This part ends a drone's left boom (left as seen from ahead, so the starboard one) behind the tail and carries the lower hinge of the left tail surface. Take the boom's axis at the tail's leading edge as datum, with y aft along the tail's chord, which rises aft at 2.5° to that axis. The tail root in front ends at y = 136 in an open shell about 36 mm wide and 38 mm high. From it a tail panel rises inboard at 30°; there it is 16.6 mm thick, and it tapers to 1.6 mm at y = 197. The moving surface begins 80 mm up that slope and turns 25° each way on a 3 mm pin at y = 145, which sticks out 5 mm and brings about 50 N. It works in rain, and 40 are needed a year.

Two shapes have to run out together here: the round boom and the fixed trailing edge of a sloping panel. Resin printing makes both in one thin shell, and printing them apart from the root leaves the front open for cleaning and bonding.

The boom's oval closes over about 62 mm to a small blunt end, level with the panel's trailing edge. Its wall is 1.4 mm.

The panel stub keeps the tail's section and stops 79.5 mm up the slope, 0.5 mm short of the moving surface. Apart from its thin trailing edge it is hollow up to the last 8.4 mm. That solid end holds the hinge: a 3.3 mm hole, 7 mm deep, with a 1.4 mm floor. The pin reaches 4.5 mm into it, so 50 N gives 50 / (3 × 4.5) = 3.7 MPa on the resin. White paint shields it from sunlight.

The model, in build123d:

```python
"""Left tail cone; left is as seen from ahead.

The origin lies on the boom's axis, 925 ahead of the tail's leading edge; x points inboard, y aft along the boom and z up.
Tail root and cone are drawn as one for the right boom; the split keeps the cone, and the mirror makes it the left one.
"""

import math
from build123d import *

AXIS_Z = 292
BOOM_X = 565
GLUE = 0.05
THIN_SKIN = 0.8
BELLY_DRAIN = 3
END_GAP = 0.5
HINGE_D = 3
TUBE = (21, 27, 18, 2, 2.2)
BOOM_END = 876
DRAFT = 0.04
WIRE_SLOT = (18, 6.5, 17.5)
SPIGOT_SHANK = 18
SPIGOT_BOND = 20
TAIL_Y = 925
TAIL_SLOPE = 30
TAIL_PITCH = 2.5
TAIL_END = 515
TAIL_CHORD = 197
TAIL_FIXED = 136
RUDDER_HINGE = 145
TAIL = [(x, THIN_SKIN, TAIL_CHORD, 0, 0, 11.2, 11.2, 0, 0) for x in (0, 1)]
TONGUE = 82
RUDDER = (80, 530)  # up the slope from the boom's axis
TAIL_POD = [(BOOM_END, *TUBE, 0), (935, *TUBE, 0), (990, *TUBE, 0), (1050, 20, 24, 18, 2, 2.2, 1), (1095, 15, 14, 16, 2, 2, 4), (1123, 8, 7, 8, 2, 2, 8), (1123, 0, 0, 0, 2, 2, 8)]
PRINT_WALL = 1.4
TAIL_DRAIN_Y = 975  # the drain lies in the tail root, which the split removes
MAX = (Align.CENTER, Align.CENTER, Align.MAX)
SUB = Mode.SUBTRACT


def fair(rows, u):
    """The row at u on the fair curve that the rows steer; it starts and ends in the first and the last."""
    k = min(int(u), len(rows) - 2)
    t, b, c = u - k, rows[k], rows[k + 1]
    a = rows[k - 1] if k else [2 * p - q for p, q in zip(b, c)]
    d = rows[k + 2] if k + 2 < len(rows) else [2 * q - p for p, q in zip(b, c)]
    weights = ((1 - t) ** 3, 3 * t**3 - 6 * t * t + 4, 3 * (1 - t) ** 3 - 6 * (1 - t) ** 2 + 4, t**3)
    return [sum(w * v for w, v in zip(weights, column)) / 6 for column in zip(a, b, c, d)]


def foil(s, blunt):
    """Height of one side of an aerofoil at the share s of its chord, 1 at its crest."""
    def height(v):
        return math.sqrt(v / (1 + blunt * v)) * (1 - v)
    return height(min(max(s, 0), 1)) / height(2 / (3 + math.sqrt(9 + 8 * blunt)))


def solve(rising, value, low, high):
    for _ in range(40):
        middle = (low + high) / 2
        low, high = (middle, high) if rising(middle) < value else (low, middle)
    return low


def mould(rows, u, v, side):
    """A point on the inner face of the upper (1) or lower (-1) skin; v runs from the leading to the trailing edge."""
    x, y0, y1, z0, z1, rise, depth, above, below = fair(rows, u)
    s = v * v * (1.6 - 0.6 * v)
    return Vector(x, y0 + s * (y1 - y0), z0 + s * (z1 - z0) + (rise * foil(s, above) if side > 0 else -depth * foil(s, below)))


def normal(rows, u, v, side):
    across = mould(rows, min(u + 0.01, len(rows) - 1), v, side) - mould(rows, max(u - 0.01, 0), v, side)
    return across.cross(mould(rows, u, min(v + 1e-4, 1), side) - mould(rows, u, max(v - 1e-4, 0), side)).normalized() * side


def layer(rows, u, v, side, out):
    """That point on a layer that lies further out."""
    n = normal(rows, u, v, side)
    return mould(rows, u, v, side) + Vector(n.X * min(u, len(rows) - 1 - u, 1), n.Y, side) * out


def under(rows, x, y):
    """u and v of the skin over or under a point of the plan."""
    u = solve(lambda k: fair(rows, k)[0], x, 0, len(rows) - 1)
    y0, y1 = fair(rows, u)[1:3]
    return u, solve(lambda v: v * v * (1.6 - 0.6 * v), (y - y0) / (y1 - y0), 0, 1)


def roof(rows, x, y, side):
    return mould(rows, *under(rows, x, y), side).Z


def curve(point, parts=6, n=4):
    """The smooth curve through point(0) to point(1), in equal stretches."""
    h = 1 / (parts * n)

    def way(v):
        a, b = max(v - 1e-3, 0), min(v + 1e-3, 1)
        return (point(b) - point(a)) * (h / (b - a))
    return [Edge.make_spline([point((a + k) * h) for k in range(n + 1)], [way(a * h), way((a + n) * h)], parameters=list(range(n + 1)), scale=False) for a in range(0, parts * n, n)]


def closed(*runs):
    """An outline through curves and corner points, with straight lines between them."""
    ends = [(r[0] @ 0, r[-1] @ 1) if isinstance(r, list) else (Vector(r), Vector(r)) for r in runs]
    edges = []
    for run, (_, a), (b, _) in zip(runs, ends, ends[1:] + ends[:1]):
        edges += (run if isinstance(run, list) else []) + ([Edge.make_line(a, b)] if (b - a).length > 1e-6 else [])
    return Wire(edges)


def lofted(*runs):
    """One solid through runs of sections, lofted in panels of five sections."""
    faces = [f for run in runs for k in range(0, len(run) - 1, 4) for f in Shell.make_loft(run[k:k + 5], ruled=len(run) == 2).faces()]
    return Solid(Shell(faces + [Face(runs[0][0]), Face(runs[-1][-1])])).fix()


def arch(y, half, high, full, mid=0.0, way=1):
    """One half of a boom's section, from rim to rim; full is 2 for an ellipse and 6 for nearly square."""
    def point(t):
        c, s = way * math.cos(math.pi * t), abs(math.sin(math.pi * t))
        r = (abs(c) ** full + s**full) ** (-1 / full)
        return Vector((half - DRAFT * abs(high) * r * s) * r * c, y, mid + high * r * s)
    return curve(point, 4, 6)


def oval(row, side=0, below=0.0):
    """A boom's section: its upper (1) or lower (-1) half, carried on past the parting by below, or both (0)."""
    y, half, up, down, above, beneath, mid = (*row, 0)[:7]
    if not side:
        return closed(arch(y, half, up, above, mid), arch(y, half, -down, beneath, mid, -1))
    top, foot = arch(y, half, up, above, mid) if side > 0 else arch(y, half, -down, beneath, mid), half + DRAFT * below
    return closed(top, (-foot, y, mid - side * below), (foot, y, mid - side * below)) if below else closed(top)


def inside(rows, wall):
    """The rows of the room inside a wall; where they close to a tip, the tip moves in."""
    tips = {r[0]: 1 if k == 0 else -1 for k, r in enumerate(rows) if not r[1]}
    return [(r[0] + wall * tips.get(r[0], 0), *(max(v - wall, 0) for v in r[1:4]), *r[4:]) for r in rows]


def ovals(rows, side=0, below=0.0):
    """Sections through the rows, two to a row; a tip ends in a small flat."""
    first, last = 0.12 * (not rows[0][1]), len(rows) - 1 - 0.12 * (not rows[-1][1])
    return [oval(fair(rows, min(max(k / 2, first), last)), side, below) for k in range(2 * len(rows) - 1)]


def boom_face(wall=0.0):
    """The boom's straight section as a sketch; a negative wall lies outside it."""
    return Face(Plane.XZ.to_local_coords(oval(inside([(0, *TUBE)], wall)[0])))


def fitted(height, stations):
    """The outline of a plate that is bonded between two skins."""
    def edge(side):
        return [Edge.make_spline([(a, height(a, side) - side * GLUE * math.hypot(1, (height(a + 0.1, side) - height(a - 0.1, side)) / 0.2)) for a in stations[::side]])]
    return Face(closed(edge(1), edge(-1)))


def spread(a, b, n):
    """Stations from a to b that lie closer at the ends."""
    return [a + (b - a) * (0.3 * k / n + 0.35 * (1 - math.cos(math.pi * k / n))) for k in range(n + 1)]


def rib_face(rows, plate, y0, y1):
    return fitted(lambda y, side: side * min(side * roof(rows, x, y, side) for x in (plate[0], sum(plate))), spread(y0, y1, 24))


def facing(at, way, x=None):
    return (Plane(at, x_dir=x, z_dir=way) if x else Plane(at, z_dir=way)).location


X = Vector(1, 0, 0)
Y = Vector(0, 1, 0)
AIR = Pos(0, 0, AXIS_Z)
ARCH = AIR * Pos(0, TAIL_Y, 0) * Rot(TAIL_PITCH, 0, 0)
SLOPE = Pos(BOOM_X, 0, 0) * Rot(0, TAIL_SLOPE, 0)  # in the tail: x runs down the right panel to the boom's axis
HINGE_BUSH = (HINGE_D + 0.3, 7)
hand = -1
keep = Keep.TOP

tail = Pos(-BOOM_X, 0, -AXIS_Z) * ARCH
panel, fixed = tail * SLOPE, under(TAIL, 0, TAIL_FIXED)[1]
nose = [curve(lambda v, s=s: layer(TAIL, 0, (v if s > 0 else 1 - v) * fixed, s, THIN_SKIN)) for s in (1, -1)]
whole = Face(closed(nose[0], (0, TAIL_CHORD, THIN_SKIN), (0, TAIL_CHORD, -THIN_SKIN), nose[1]))
tongue, room = (Plane.YZ * rib_face([(*r[:5], r[5] - wall, r[6] - wall, 0, 0) for r in TAIL], (0, 1), 4 + 5 * wall, TAIL_FIXED - 1 - wall) for wall in (0.1, 0.1 + PRINT_WALL))
deep = roof(TAIL, 0, TAIL_FIXED, 1) + THIN_SKIN - PRINT_WALL - 0.4
aft_room = Face(closed((0, TAIL_FIXED + 2, deep), (0, TAIL_CHORD - 13, 0.8), (0, TAIL_CHORD - 13, -0.8), (0, TAIL_FIXED + 2, -deep)))
skins = Solid.make_box(100, TAIL_FIXED + 20, 200).moved(tail * Pos(TAIL_END - 100, -20, -60))
with BuildPart() as root:
    extrude(panel * whole, RUDDER[0] - END_GAP, dir=-Plane(panel).x_dir)
    add(skins, mode=SUB)
    extrude(panel * Pos(-40, 0, 0) * tongue, TONGUE - 40, dir=-Plane(panel).x_dir)
    add(lofted(ovals(TAIL_POD)))
    add(lofted(ovals(inside([(BOOM_END + SPIGOT_BOND + 2, *TAIL_POD[0][1:]), (950, *TAIL_POD[0][1:])] + TAIL_POD[2:], PRINT_WALL))), mode=SUB)
    extrude(panel * Pos(-8, 0, 0) * room, TONGUE, dir=-Plane(panel).x_dir, mode=SUB)
    extrude(panel * Pos(-2, 0, 0) * aft_room, RUDDER[0] - END_GAP - HINGE_BUSH[1] - 2 - PRINT_WALL, dir=-Plane(panel).x_dir, mode=SUB)
    with BuildSketch(Plane.XZ.offset(-BOOM_END - 8)):  # inside the tail root, which the split removes
        add(boom_face(PRINT_WALL + 0.2))
        Circle(SPIGOT_SHANK / 2 + 2.5, mode=SUB)
        Rectangle(100, 3, mode=SUB)
    extrude(amount=5 - SPIGOT_BOND, mode=SUB)
    with Locations(panel * facing((END_GAP - RUDDER[0], RUDDER_HINGE, 0), X)):
        Cylinder(HINGE_BUSH[0] / 2, 2 * HINGE_BUSH[1], mode=SUB)
    with BuildSketch(Plane.XZ.offset(-BOOM_END)):
        Circle(SPIGOT_SHANK / 2 + 0.1)
        with Locations((0, WIRE_SLOT[2])):
            SlotOverall(*WIRE_SLOT[:2])
    extrude(amount=-SPIGOT_BOND - 4, mode=SUB)
    with Locations((0, TAIL_DRAIN_Y)):
        Cylinder(BELLY_DRAIN / 2, 2 * TUBE[2], align=MAX, mode=SUB)
    split(bisect_by=Plane(tail * facing((0, TAIL_FIXED, 0), Y)), keep=keep)
    if hand < 0:
        mirror(about=Plane.YZ, mode=Mode.REPLACE)

result = root.part
```
